This part joins the hub to the spokes of a narrow paddy wheel; 600 a year.

The hub has a flange 122 mm across, a 52 mm pilot standing 9 mm proud of it, and four M12 bolts on a 100 mm circle with 24 mm washers. The ten spokes are round tubes, 20 mm across, every 36°, with their axes in the middle plane of your part. Seen from the axle, one spoke lies at 0° and one bolt at 45°. The spokes begin at a radius of 68 mm, and each has a 2 mm cap on that end.

The drive puts in 300 N m at peak. A furrow can push the tyre sideways with 500 N at a radius of 400 mm. The wheel runs in mud and water.

The side push decides this part. It makes 500 × 0.4 = 200 N m across the disc, and the worst of ten spokes takes up to two tenths of that, 40 N m.

I cut the disc from S355 plate by laser, 176 mm across and 8 mm thick. Ten open slots, 20.2 mm wide, start at 66 mm radius to clear the caps, and grip each spoke over 20 mm for welding along both sides. The fingers left between them are about 22 mm wide at the root. At 8 mm their bending stress is about 175 MPa; at 5 mm it would pass the yield point.

The slots end outside the hub's flange, and at least 10 mm of metal remains between slot and bolt hole. The centre hole is 52.3 mm, so the pilot centres the wheel, and the bolt holes are 13 mm. The 8 mm thickness stays below the pilot's 9 mm. The clamped area is left unpainted, so that friction carries the drive.

CAD program (FreeCAD, mm):

```python
"""Wheel disc."""

import math

import FreeCAD as App
import Part
from FreeCAD import Vector


def polar(r, angle):
    return r * math.cos(math.radians(angle)), r * math.sin(math.radians(angle))


def circle_of(pcd, count, first=0):
    return [polar(pcd / 2, first + k * 360 / count) for k in range(count)]


CLEAR = {3: 3.4, 4: 4.5, 5: 5.5, 6: 6.6, 8: 9, 10: 11, 12: 13}
DISC_T, DISC_D, WHEEL_PILOT = 8, 176, 52  # the fingers between the spokes carry the tyre's side force
WHEEL_BOLTS = circle_of(100, 4, 45)  # four M12 on PCD 100
SPOKES = 10
SPOKE_FROM = 68
SPOKE_W = 20
SPOKE_CAP_T = 2

disc = Part.makeCylinder(DISC_D / 2, DISC_T)

cuts = [Part.makeCylinder(WHEEL_PILOT / 2 + 0.15, DISC_T)]
for x, y in WHEEL_BOLTS:
    cuts.append(Part.makeCylinder(CLEAR[12] / 2, DISC_T, Vector(x, y, 0)))

slot_w = SPOKE_W + 0.2
slot = Part.makeBox(DISC_D, slot_w, DISC_T, Vector(SPOKE_FROM - SPOKE_CAP_T, -slot_w / 2, 0))
for k in range(SPOKES):
    cuts.append(slot.rotated(Vector(0, 0, 0), Vector(0, 0, 1), k * 360 / SPOKES))

result = disc.cut(cuts)
Part.show(result)
```
